- Joins a robot arm's foot to a slotted table. It stays on the table when the arm is taken away, and the arm must return to the same place.
- Datum: the arm's vertical axis, with 0° through one locating hole of the foot.
- Foot: flat ring, 138 mm inside and 200 mm outside. Four M8 screws on a 170 mm circle at 45°, 135°, 225° and 315° reach 11 mm below its face. An 8 mm round hole and an 8 mm slot for pins, both 10 mm deep, lie on the same circle at 0° and 180°.
- Table: M8 T-nuts at the corners of a 120 mm square, at 29°, 119°, 209° and 299°. The foot covers these places.
- Standing room: 260 mm across.
- Load: about 430 N m of tilt, and the same about the vertical axis.
- Indoors, splashes, 0 to 50 °C. 600 a year.

The foot covers the table bolts, so their heads must lie below the plate's top. I sink them 6 mm in 14 mm counterbores, for low-head M8 screws; 6 mm of metal stays under each head.

That leads to a plate 12 mm thick, which also gives the foot's screws their full 11 mm of thread. Tilted by 430 N m, two screws 120 mm from the other pair pull 430 / (2 × 0.12) = 1.8 kN each, light work for M8 in 6061-T6.

Two reamed 8 mm holes, 7 mm deep, take 16 mm dowels. They stand 9 mm proud and end 1 mm short of the foot's holes. The holes are blind, so the dowels can't sink through to the table.

The plate is a sawn disc, faced and turned to 230 mm, then drilled, reamed and tapped on the mill in one pattern. Its upper rim has a 1 mm chamfer for hands and cloths.

The model, in build123d:

```python
"""Mounting plate."""

import math
from build123d import *

PLATE_THICK = 12
FOOT_TURN = 16
LEAD = 0.5  # lead-in chamfer
CLEAR = {2: 2.4, 2.5: 2.9, 3: 3.4, 4: 4.5, 5: 5.5, 6: 6.6, 8: 9}
SINK = {2: 4.2, 2.5: 5, 3: 5.8, 4: 7.5, 5: 9.5, 6: 11, 8: 14}
DRILL_POINT = 118


def tan(degrees):
    return math.tan(math.radians(degrees))


def polar(r, degrees, z=0):
    return (r * math.cos(math.radians(degrees)), r * math.sin(math.radians(degrees)), z)


def spaced(count, first=0):
    return [first + k * 360 / count for k in range(count)]


PLATE_R = 115
TABLE_PITCH = 120
TABLE_BOLT_R, TABLE_BOLT_ANGLES = TABLE_PITCH / math.sqrt(2), spaced(4, 45 - FOOT_TURN)
FOOT_BOLT_R = 85
FOOT_BOLT_ANGLES = spaced(4, 45)
FOOT_DOWEL = (8, 16)
FOOT_DOWEL_ANGLES = (0, 180)
PLATE_DOWEL_DEEP = 7


def section(points):
    """A closed outline of (radius, height) on XZ. A point marked "arc" lies on an arc between its neighbours."""
    with BuildSketch(Plane.XZ) as sketch:
        with BuildLine():
            for before, here, after in zip(points, points[1:] + points[:1], points[2:] + points[:2]):
                if here[-1] == "arc":
                    ThreePointArc(before, here[:2], after)
                elif before[-1] != "arc":
                    Line(before, here)
        make_face()
    return sketch.sketch


def chamfered(points):
    """Breaks each corner that is given as (radius, height, chamfer)."""
    out = []
    for before, here, after in zip(points[-1:] + points, points, points[1:] + points[:1]):
        if len(here) == 2 or here[2] == "arc":
            out.append(here)
        else:
            for other in (before, after):
                share = here[2] / math.dist(here[:2], other[:2])
                out.append((here[0] + (other[0] - here[0]) * share, here[1] + (other[1] - here[1]) * share))
    return out


def turned(points):
    with BuildPart() as part:
        revolve(section(points), Axis.Z)
    return part.part


def reamer_drill(d):
    return round(d - 0.2, 1)


def reamed_hole(d, deep):
    """A reamed hole from z = 0 down, with the drilled hole under it."""
    core = reamer_drill(d) / 2
    return turned([(0, 0), (d / 2, 0), (d / 2, -deep), (core, -deep), (core, -deep - 1), (0, -deep - 1 - core / tan(DRILL_POINT / 2))])


def on_circle(r, angles, z=0):
    return [Pos(*polar(r, a, z)) for a in angles]


def plate_outline():
    return chamfered([(0, 0), (PLATE_R, 0, LEAD), (PLATE_R, PLATE_THICK, 1), (0, PLATE_THICK)])


with BuildPart() as plate:
    revolve(section(plate_outline()), Axis.Z)
    with Locations(*on_circle(FOOT_BOLT_R, FOOT_BOLT_ANGLES, PLATE_THICK)):
        Hole(8 / 2)
    with Locations(*on_circle(FOOT_BOLT_R, FOOT_DOWEL_ANGLES, PLATE_THICK)):
        add(reamed_hole(FOOT_DOWEL[0], PLATE_DOWEL_DEEP), mode=Mode.SUBTRACT)
    with Locations(*on_circle(TABLE_BOLT_R, TABLE_BOLT_ANGLES, PLATE_THICK)):  # for low heads (DIN 7984 M8) into the table's T-nuts
        CounterBoreHole(CLEAR[8] / 2, SINK[8] / 2, PLATE_THICK / 2)

result = plate.part
```
